- Seals a tweeter's flange to the front panel of an IP55 speaker.
- Datum: the tweeter's axis and the panel's front face.
- Panel: a 32 mm round opening.
- Tweeter: a flat flange 58 mm across, with a 30 mm body through the opening.
- Three screws on a 46 mm circle pull the flange down on hard pads, 5.9 mm across and 1.9 mm high. The gap to seal is therefore always 1.9 mm.
- No screw hole may pass through the sealed ring.
- The seal must not need much force: the screws are 2.9 mm, in plastic.
- 20,000 a year.

With a fixed gap of 1.9 mm and small screws, a soft material is needed. Closed-cell EPDM foam, 3 mm thick when free, is squeezed by 37 %. That closes its surface against both faces at low force, and the closed cells do not soak up water.

The ring lies between the opening and the pads, so water that enters a screw hole stays outside the seal. Its inner diameter is 32.6 mm, 0.3 mm back from the opening's edge all round. Its outer diameter is 39.6 mm, almost 0.3 mm clear of the pads.

That leaves a web of 3.5 mm, wide enough to be cut from sheet with a steel-rule die and handled without tearing.

The model, in CadQuery:

```python
"""Tweeter gasket."""

import cadquery as cq

SEAL_T = 3
TWEETER_PCD_R = 23
TWEETER_HOLE_R = 16
TWEETER_SCREW = 2.9


def ring(outer, inner, height):
    return cq.Workplane("XY").circle(outer / 2).circle(inner / 2).extrude(height)


hole_r = TWEETER_HOLE_R
pcd_r = TWEETER_PCD_R
screw = TWEETER_SCREW

result = ring(2 * (pcd_r - screw - 0.3), 2 * (hole_r + 0.3), SEAL_T)
```
